Electricians open this cover to connect an outdoor motor. The datum is the centre of its sealing face.

- The box below has a rim 128 × 112 mm with 9 mm corners and 4.5 mm walls. In its corners are four pillars with M5 threads, at ±56 and ±48 mm.
- A rubber gasket lies on the rim, and an 8 mm spacer at each pillar sets its thickness.
- Live studs end 9.6 mm below the datum. Cable cores loop over them and need at least 15 mm above the studs.
- A data plate 80 × 50 mm goes on the outside, with two M3 screws 70 mm apart.
- There is 30 mm of free height above the datum.
- Hosing and dust, IP55: no hole may lead into the wiring space.
- One is needed for each of 1,500 motors a year.

A flat plate would leave only 9.6 mm over the studs, so the lid is a shallow tray. It is 12 mm high and 4 mm thick on top; its ceiling lies 8 mm above the sealing face and gives the cable 17.6 mm.

The outline follows the box's rim, and the walls are drafted by 2° to leave a permanent die. A356 suits that process and stands the weather under paint. The sealing face is milled flat after casting so that the gasket is squeezed evenly.

The four 5.5 mm screw holes run through solid corners outside the gasketed opening, so water that follows a screw stays out of the wiring. The data plate's M3 threads are blind. A 4 mm top is too thin for them, so a small boss under each makes 8 mm of metal for a thread 4.5 mm deep.

CAD program (build123d, mm):

```python
"""Box lid. Origin in the sealing face, 6 mm from its centre, which lies at y = -6; the top faces +z."""

import math
from functools import cache
from build123d import *

cast_draft = 1.5
box_length, box_width, box_drop, box_corner, box_wall, box_draft = 128, 112, 6, 9, 4.5, 2
die_stock = 1.5
die_fillet = 2
box_screw_inset, box_pillar_d = 8, 14
lid_thickness = 4
lid_height = 12
plate_screw_span = 70
plate_thread_depth = 4.5
clearance = {3: 3.4, 4: 4.5, 5: 5.5, 6: 6.6, 10: 11}
pitch = {2.5: 0.45, 3: 0.5, 4: 0.7, 5: 0.8, 6: 1, 10: 1.5}
ABOVE = (Align.CENTER, Align.CENTER, Align.MIN)


def tan(degrees):
    return math.tan(math.radians(degrees))


def outline(*corners, plane=Plane.XY):
    """A sketch through corners (u, v), or (u, v, radius) where one is rounded."""
    with BuildSketch(plane) as sketch:
        with BuildLine():
            Polyline(*[c[:2] for c in corners], close=True)
        make_face()
        for u, v, *radius in corners:
            if radius:
                fillet(sketch.vertices().sort_by_distance((u, v, 0))[0], radius[0])
    return sketch.sketch


def half_section(*corners):
    """Half the section of a round piece, through corners (r, z)."""
    return outline(*corners, plane=Plane.XZ)


def drilled(d, depth, thread=0, thread_depth=0, point=118):
    """The room of a blind hole below z = 0, with the drill's point and, if tapped, the thread at its major diameter."""
    mouth = [(thread / 2, 0), (thread / 2, -thread_depth), (d / 2, -thread_depth)] if thread else [(d / 2, 0)]
    with BuildPart() as room:
        revolve(half_section((0, 0), *mouth, (d / 2, -depth), (0, -depth - d / 2 / tan(point / 2))), Axis.Z)
    return room.part


def tapped(d, depth):
    return drilled(round(d - pitch[d], 1), depth + 3 * pitch[d], d, depth)


def boss(d, height, angle=cast_draft):
    """A cast boss on z = 0, d across at its top."""
    with BuildPart() as piece:
        Cone(d / 2 + height * tan(angle), d / 2, height, align=ABOVE)
    return piece.part


def drafted(plan, start, end, angle=cast_draft):
    """A sketch on z = 0, extruded from the height start to the height end, toward which it narrows."""
    base, solids = Plane((0, 0, start), z_dir=(0, 0, end - start)), []
    for face in plan.faces():
        with BuildPart() as piece:
            extrude(face.moved(Pos(0, 0, start)), abs(end - start), dir=base.z_dir)
            draft(piece.faces().filter_by(Axis.Z, reverse=True), base, angle)
        solids.append(piece.part)
    return solids


def level(casting, z):
    return casting.edges().filter_by(Plane.XY).filter_by_position(Axis.Z, z - 0.01, z + 0.01)


box_screws = [Vector(x * (box_length / 2 - box_screw_inset), y * (box_width / 2 - box_screw_inset) - box_drop) for x in (-1, 1) for y in (-1, 1)]


def box_outline():
    with BuildSketch() as sketch:
        with Locations((0, -box_drop)):
            RectangleRounded(box_length, box_width, box_corner)
    return sketch.sketch


def box_opening():
    """The room between the box's walls and its four pillars."""
    with BuildSketch() as sketch:
        with Locations((0, -box_drop)):
            Rectangle(box_length - 2 * box_wall, box_width - 2 * box_wall)
        with Locations(*box_screws):
            Circle(box_pillar_d / 2, mode=Mode.SUBTRACT)
        fillet(sketch.vertices(), 5)
    return sketch.sketch


plate_screws = [Vector(x * plate_screw_span / 2, -box_drop, lid_height) for x in (-1, 1)]


@cache
def lid_room():
    ceiling = lid_height - lid_thickness
    with BuildPart() as room:
        add(drafted(box_opening(), -die_stock, ceiling, box_draft))
        with Locations(*[Location(place - (0, 0, lid_thickness), (180, 0, 0)) for place in plate_screws]):
            add(boss(8, lid_thickness, 10), mode=Mode.SUBTRACT)
        fillet(level(room, ceiling), die_fillet)
    return room.part


def lid_casting():
    with BuildPart() as casting:
        add(drafted(box_outline(), -die_stock, lid_height, box_draft))
        fillet(level(casting, lid_height), die_fillet)
        add(lid_room(), mode=Mode.SUBTRACT)
    return casting.part


with BuildPart() as lid:
    add(lid_casting())
    split(bisect_by=Plane.XY, keep=Keep.TOP)
    with Locations(*box_screws):
        Hole(clearance[5] / 2)
    with Locations(*plate_screws):
        add(tapped(3, plate_thread_depth), mode=Mode.SUBTRACT)

result = lid.part
```
